Moving conductor of a switch pole: it joins two fixed contacts when a spring presses it down, and a cam follower lifts it off both at once.

- Datum: the follower's centre line. The fixed contacts are silver, 7 mm across, 8 mm to either side.
- Its own contacts are bought silver rivets with the same head and a 3 mm shank, to be set into it.
- The follower ends in a 3 mm square tongue, which has to carry and locate the part. Both contacts must close even if one sits slightly higher.
- The spring, 8.5 mm across, presses on the middle with 6.5 N when closed.
- Room in the moulded deck: 27.5 mm long, 9.2 mm wide.
- 30 A at 120 V, no more than 5 A/mm².
- 12,000 a year.

At 30 A and 5 A/mm² I need at least 6 mm² everywhere, including beside the holes. Copper strip 1.5 mm thick and 8.6 mm wide has (8.6 − 3.3) × 1.5 = 8 mm² beside the middle window, or 3.8 A/mm², and slightly more beside the rivets. The width leaves 0.3 mm on each side in the deck, and the length of 24 mm leaves 1.75 mm at each end.

The window is 3.3 mm square on a 3 mm tongue. That play lets the bridge rock until both contacts touch, while the square shape keeps it from turning right round. Alone it would allow 6° each way, but the deck's walls stop the ends at about 1.6°, which moves the contacts only 0.2 mm.

Copper is soft, but the spring asks little of it: 6.5 N between supports 16 mm apart is 26 N mm, about 13 MPa beside the window.

The blank is flat, with two 3 mm rivet holes and rounded corners, so one stroke of a small die makes it. It is then tumbled and silver plated.

The part in FreeCAD (millimetres):

```python
"""Bridge."""

import FreeCAD as App
import Part
from FreeCAD import Vector

PLAY = 0.1
TONGUE = 3
BRIDGE, BRIDGE_T, BRIDGE_WINDOW = (24, 8.6), 1.5, TONGUE + 3 * PLAY  # it rocks onto both contacts
RIVET_X = 8
RIVET_SHANK = 3

# Carries the two moving contacts
bridge = Part.makeBox(*BRIDGE, BRIDGE_T, Vector(-BRIDGE[0] / 2, -BRIDGE[1] / 2, 0))
corners = [e for e in bridge.Edges if abs(e.tangentAt(e.FirstParameter).z) > 0.99]
bridge = bridge.makeFillet(BRIDGE_T, corners)

window = Part.makeBox(
    BRIDGE_WINDOW, BRIDGE_WINDOW, BRIDGE_T + 2, Vector(-BRIDGE_WINDOW / 2, -BRIDGE_WINDOW / 2, -1)
)
rivet_holes = [
    Part.makeCylinder(RIVET_SHANK / 2, BRIDGE_T + 2, Vector(x, 0, -1)) for x in (-RIVET_X, RIVET_X)
]
bridge = bridge.cut([window] + rivet_holes)

result = bridge
Part.show(result)
```
